This piece closes the top of an office filing cabinet and carries its lock. The case below is 460 mm wide and 617 mm deep, with 22 mm flanges turned inward along its sides and back and a post 25 mm wide and 38 mm deep at each front corner. Take heights from the case's top edge, depths from its front face and widths from its centreline. The lock barrel is 16 mm across with upright flats 13.5 mm apart; its axis is 180 mm to the right and 17 mm up. A lock bar comes up out of the case 206 to 223 mm to the right and 39.5 to 41.5 mm back, and rises to 32.5 mm. The desk above leaves 44 mm. The corners are in plain sight and within reach of hands. We need 20,000 a year.

The lock bar sets the height. It rises to 32.5 mm, so a 34 mm rim in 0.6 mm sheet leaves 0.9 mm under the plate and 10 mm below the desk.

The piece is DC01 steel, blanked, folded and powder coated after welding. All four rims fold down and then inward, in flanges of 20 mm at front and rear and 22 mm at the sides. Those at the sides and rear lie on the case's flanges for welding, and all four turn the raw edges inward. At the corners, tabs from the front and rear rims wrap 22 mm on to the sides, so the upright seam is a 0.4 mm line on the side and the front stays whole. A plate that ended where the side folds begin, 1.2 mm short of the side, would leave a slot above each tab, 22 mm long and 0.85 mm wide between raw edges, where hands reach. A front or rear flange that ended just as short would leave the same gap below. That is too wide to weld surely in 0.6 mm sheet, so in the blank the plate and these flanges run 0.6 mm further out beside the tabs, and the tabs 0.6 mm further up and down; the edges then meet corner to corner. Before coating, all eight seams are TIG welded through with filler wire and dressed to the 1.2 mm radius of the folds. The flanges stop 2 mm before the tabs do, and the lower welds run on to the tabs' ends. The model below shows the corners welded and dressed.

The lock hole is 16.3 mm with flats 13.8 mm apart, which stops the barrel turning. A notch in the right flange, from 37 to 57 mm back, lets the bar through. Nothing stiffens the middle of the plate, so it will give under a heavy hand.

The part in CadQuery (millimetres):

```python
"""Top."""

import cadquery as cq

WIDTH = 460
DEPTH = 620
T = 0.6
BEND = 2 * T  # outside radius of a panel's folds
RIM, CORNER_TAB = 34, 22
POST_W = 25
POST_D = 38
FLANGE = 22
OPENING = WIDTH - 2 * POST_W
UPRIGHT_FRONT = POST_D + 20  # the case's side flanges begin here
LOCK_X = 180
LOCK_D = 16
LOCK_FLAT = 13.5
LOCK_PLAY = 0.3
BAR_T = 2
WEB_W = 20
BAR_PLAY = 0.3
BAR_X = OPENING / 2 - BAR_PLAY - BAR_T


def lock_hole(play):
    plane = cq.Workplane("XZ", origin=(LOCK_X, 0, RIM / 2))
    flats = plane.rect(LOCK_FLAT + play, RIM).extrude(-T)
    return plane.circle((LOCK_D + play) / 2).extrude(-T).intersect(flats)


w = WIDTH / 2
base = cq.Workplane("XY", origin=(0, DEPTH / 2, 0))
on_base = (True, True, False)

# plate, front and rear rims
plate = (
    base.box(2 * (w - BEND), DEPTH, RIM, centered=on_base)
    .edges("|X").fillet(BEND)
    .faces("<X or >X").shell(-T)
    .cut(base.box(WIDTH, DEPTH - 2 * (FLANGE - 2), T, centered=on_base))
)

# side rims
sides = (
    base.box(WIDTH, DEPTH - 2 * (CORNER_TAB + 0.4), RIM, centered=on_base)
    .edges("|Y").fillet(BEND)
    .faces("<Y or >Y").shell(-T)
    .cut(base.box(WIDTH - 2 * FLANGE, DEPTH, T, centered=on_base))
)

# tabs that close the corners, with the welds above and below them dressed to the folds' radius
hollow = (
    base.workplane(offset=T)
    .box(WIDTH - 2 * T, DEPTH - 2 * T, RIM - 2 * T, centered=on_base)
    .edges().fillet(BEND - T)
)
tabs = (
    base.box(WIDTH, DEPTH, RIM, centered=on_base)
    .edges().fillet(BEND)
    .cut(hollow)
    .cut(base.box(2 * (w - BEND), DEPTH + 2, 3 * RIM))
    .cut(base.box(WIDTH + 2, DEPTH - 2 * CORNER_TAB, 3 * RIM))
)

# the lock bar passes the flange
bar_notch = cq.Workplane("XY", origin=(BAR_X, POST_D - 1, 0)).box(
    WEB_W + 2, UPRIGHT_FRONT - POST_D, T, centered=False
)

result = plate.union(sides).union(tabs).cut(lock_hole(LOCK_PLAY)).cut(bar_notch)
```
